A stepper motor sits on an insulating standoff, and this piece between them ties both to an earthed frame.

Datum is the standoff's top, on the motor's axis. The standoff is 42 mm square, with two pegs of 3 mm, 1.5 mm high, at x = ±18 mm. Four M3 screws come up through it on a 31 mm square and reach +5.3 mm; at least 3 mm of that must enter the motor. The motor is 42 mm square, with a 22 mm pilot that projects 2 mm downward and must be centred.

The frame has two cheeks with faces at x = ±30.5 mm. Two M4 screws come in through each, at y = ±9 mm, 8 mm below the datum. Nobody can reach behind to hold a nut.

The piece carries 0.3 kg and 0.4 N m, and must give a good earth contact in dry air. Cost matters at 1,000 a year.

Light loads and a low price point to one piece of sheet: DC01 steel, laser cut, bent twice and nickel plated for contact and against rust.

The thickness is 2 mm. The M3 screws then enter the motor by 3.3, and the 2 mm pilot does not project below. A 22.2 hole centres the motor, and two 3.1 holes fit over the pegs.

Two ears, 32 wide, bend down with their outer faces 61 apart. They reach 15 below the datum, 7 below the middle of the screws, because an M4 clinch nut needs about 7 to the sheet's edge. Ears 2 shorter would leave only 5: the edge would bulge as the nut is pressed in and grip it less. Reliefs 2 wide beside each ear let it bend without tearing the flat part, which stays 42 wide for the motor.

As no nut can be held, each ear gets two clinch nuts pressed in from the inside, in 5.44 holes. The frame's screws pull them against the sheet. They stand 2 mm inward and stay 5.5 clear of the standoff.

The part in FreeCAD (millimetres):

```python
"""Motor bracket."""

import FreeCAD as App
import Part
from FreeCAD import Vector

CLEAR = {3: 3.4, 4: 4.5, 5: 5.5}
PEG_PITCH = 36
PEG_HOLE = 3.1
BRACKET_T, BRACKET_L, BRACKET_BEND, EAR_H, EAR_CORNER, CLINCH_DROP = 2, 61, 1, 17, 2, 10
EAR_W, EAR_RELIEF = 32, (4.5, 2)  # the ears are bent down between square corners
CLINCH_PITCH = 18
CLINCH_HOLE = 5.44
PILOT_HOLE = 22.2
MOTOR_W = 42
MOTOR_HOLES = 31
HEAD_HOLES = [Vector(i * MOTOR_HOLES / 2, j * MOTOR_HOLES / 2, 0) for i in (-1, 1) for j in (-1, 1)]
PEGS = [Vector(i * PEG_PITCH / 2, 0, 0) for i in (-1, 1)]
CLINCH_PLACES = [Vector(-BRACKET_L / 2, k * CLINCH_PITCH / 2, BRACKET_T - CLINCH_DROP) for k in (-1, 1)]


def bracket_top():
    """The flat part of the bracket, with a notch for each ear."""
    top = Part.makeBox(BRACKET_L, MOTOR_W, BRACKET_T, Vector(-BRACKET_L / 2, -MOTOR_W / 2, 0))
    notch_l, notch_w = 2 * EAR_RELIEF[0], EAR_W + 2 * EAR_RELIEF[1]
    notches = [Part.makeBox(notch_l, notch_w, BRACKET_T, Vector(x - notch_l / 2, -notch_w / 2, 0))
               for x in (-BRACKET_L / 2, BRACKET_L / 2)]
    return top.cut(notches)


bracket = Part.makeBox(BRACKET_L, EAR_W, EAR_H, Vector(-BRACKET_L / 2, -EAR_W / 2, BRACKET_T - EAR_H))
bracket = bracket.cut(Part.makeBox(BRACKET_L - 2 * BRACKET_T, EAR_W, EAR_H,
                                   Vector(-BRACKET_L / 2 + BRACKET_T, -EAR_W / 2, -EAR_H)))

# bends, inside and outside
for z, radius in ((0, BRACKET_BEND), (BRACKET_T, BRACKET_BEND + BRACKET_T)):
    bends = [e for e in bracket.Edges
             if abs(e.CenterOfMass.z - z) < 1e-4 and abs(e.BoundBox.YLength - EAR_W) < 1e-3]
    bracket = bracket.makeFillet(radius, bends)

# lower corners of the ears
corners = [e for e in bracket.Edges
           if abs(e.CenterOfMass.z - (BRACKET_T - EAR_H)) < 1e-4
           and abs(abs(e.CenterOfMass.y) - EAR_W / 2) < 1e-4]
bracket = bracket.makeFillet(EAR_CORNER, corners)

bracket = bracket.fuse(bracket_top()).removeSplitter()

holes = [Part.makeCylinder(PILOT_HOLE / 2, BRACKET_T)]  # NEMA 17 seat
holes += [Part.makeCylinder(CLEAR[3] / 2, BRACKET_T, p) for p in HEAD_HOLES]
holes += [Part.makeCylinder(PEG_HOLE / 2, BRACKET_T, p) for p in PEGS]
# each clinch hole goes through both ears
holes += [Part.makeCylinder(CLINCH_HOLE / 2, BRACKET_L, p, Vector(1, 0, 0)) for p in CLINCH_PLACES]

result = bracket.cut(holes)
Part.show(result)
```
